Design the link between a crank pin and a rocking lever in a manikin's leg drive. Its two rod-end bearings stand 648 mm apart, centre to centre. The one at the crank has an M16 × 1.5 male thread that reaches 66 mm from its centre, with its jam nut's far face at 44 mm. The one at the lever has M10, reaching 48 mm, with the nut's face at 30 mm. The link pushes and pulls 45 times a minute, with 750 N if the leg is caught. We build 24 a year.

What is left between the jam nuts is 648 - 44 - 30 = 574 mm, so that is the bar's length. It is sawn from round aluminium bar and tapped at both ends.

The M16 thread sets the diameter. At 22 mm, 3 mm of wall remains round it. Buckling would allow far less: a 22 mm bar pinned 648 mm apart carries π² × 70,000 × 11,500 / 648² = 19 kN, against 750 N.

The rod ends enter by 22 and 18 mm. Both threads are 24 mm deep, with the core drilled on beyond, so neither rod end bottoms before its jam nut seats, and at least one turn of adjustment remains.

The model, in CadQuery:

```python
"""Leg coupler."""

import cadquery as cq

PITCH = {10: 1.5, 16: 1.5}  # M16 is fine
LEG_COUPLER = 648
# ISO 12240-4, series K
M10_END = {"d": 10, "seat": 30}
M16_END = {"d": 16, "seat": 44}  # on the crank pin
RUN_OUT = 3  # pitches that a blind hole is drilled past its thread

COUPLER_D = 22
COUPLER_L = LEG_COUPLER - M16_END["seat"] - M10_END["seat"]
THREAD_DEPTH = 24


def blind_tap(body, end, d):
    """Cuts a blind thread into an end face; it is drilled on at its core size."""
    return (
        body.faces(end).workplane(origin=(0, 0, 0))
        .hole(d - PITCH[d], THREAD_DEPTH + RUN_OUT * PITCH[d])
        .faces(end).workplane(origin=(0, 0, 0))
        .hole(d, THREAD_DEPTH)
    )


piece = cq.Workplane("XY").circle(COUPLER_D / 2).extrude(COUPLER_L)
piece = blind_tap(piece, "<Z", M16_END["d"])
piece = blind_tap(piece, ">Z", M10_END["d"])

result = piece
```
